This part joins the front of a hand rivet gun to its frame, guides the sliding jaw case and carries the screwed nosepiece. The frame's wall is 2 mm steel, 24 mm wide with 5 mm outside bend radii, and has a 16.5 mm hole countersunk at 90° to 18 mm from the front. Measured forward from the wall's front face, the 13 mm case must be stopped at 29.5 mm, and the nosepiece's 10 mm hexagon seats at 40 mm. The nosepiece has an M8 x 0.75 thread and a 5 mm tail that reaches up to 3.5 mm past the case's stop.

The case slides 7.2 mm, and its rear end rises and falls 0.4 mm each way. Setting a rivet pushes the nosepiece towards the frame with 6.2 kN. Moving parts allow nothing more than 5 mm behind the wall's front face. The tool is used in damp sheds; 50,000 are needed a year.

The setting load pushes the tube into the frame, so I let a shoulder carry it. The joint holds position and takes the forward push when the tool opens and the case meets the floor: a 100 N tug on the lever, multiplied about 14 times, is 1.4 kN, or 22 MPa over the 64 mm² of braze round the spigot, which copper bears easily. A 90° cone seats in the countersink. Its land narrows to about 0.45 mm at the frame's bends; taken at that width all round it is 24 mm², or 260 MPa. A 16.4 mm spigot leaves 0.05 mm a side for furnace brazing.

The tube is 18 mm across with a 13.8 mm bore, which gives the rocking case 0.4 mm a side. Its 105 mm² section sees 59 MPa. The floor is 10.5 mm thick: its inner face stops the case, and the M8 x 0.75 thread runs right through so that the nosepiece's tail can reach the jaws. Outside, the tip tapers to 13.5 mm, which still supports the whole hexagon.

A blind cup like this suits cold extrusion in 23MnB4. Only the spigot and shoulder are turned, and the floor is drilled and tapped. Hardening and powder coating follow with the frame.

The part in CadQuery (millimetres):

```python
"""Nose tube."""

import cadquery as cq

TUBE_D, TUBE_L = 18, 40
TUBE_TIP_D, TUBE_TIP_L = 13.5, 7.5
TUBE_BORE, TUBE_FLOOR = 13.8, 10.5
SPIGOT_D = 16.4
SPIGOT_L = 4
SHOULDER_L = (TUBE_D - SPIGOT_D) / 2  # a cone of 90 degrees, which seats all round in the web and its bends
THREAD = 8
THREAD_MOUTH = 8.8


def turned(profile):
    """A solid of revolution about z, from (radius, z) corners."""
    return cq.Workplane("XZ").polyline(profile).close().revolve(360, (0, 0), (0, 1))


def tube_profile():
    """From the shoulder at z = 0; the tip points to -z."""
    floor = TUBE_FLOOR - TUBE_L
    return [(0, -TUBE_L), (TUBE_TIP_D / 2, -TUBE_L), (TUBE_D / 2, TUBE_TIP_L - TUBE_L), (TUBE_D / 2, 0), (SPIGOT_D / 2, SHOULDER_L),
            (SPIGOT_D / 2, SPIGOT_L), (TUBE_BORE / 2, SPIGOT_L), (TUBE_BORE / 2, floor), (0, floor)]


tube = (
    turned(tube_profile())
    .faces("<Z")
    .workplane()
    .cskHole(THREAD, THREAD_MOUTH, 90, depth=TUBE_FLOOR + 1)
)

result = tube
```
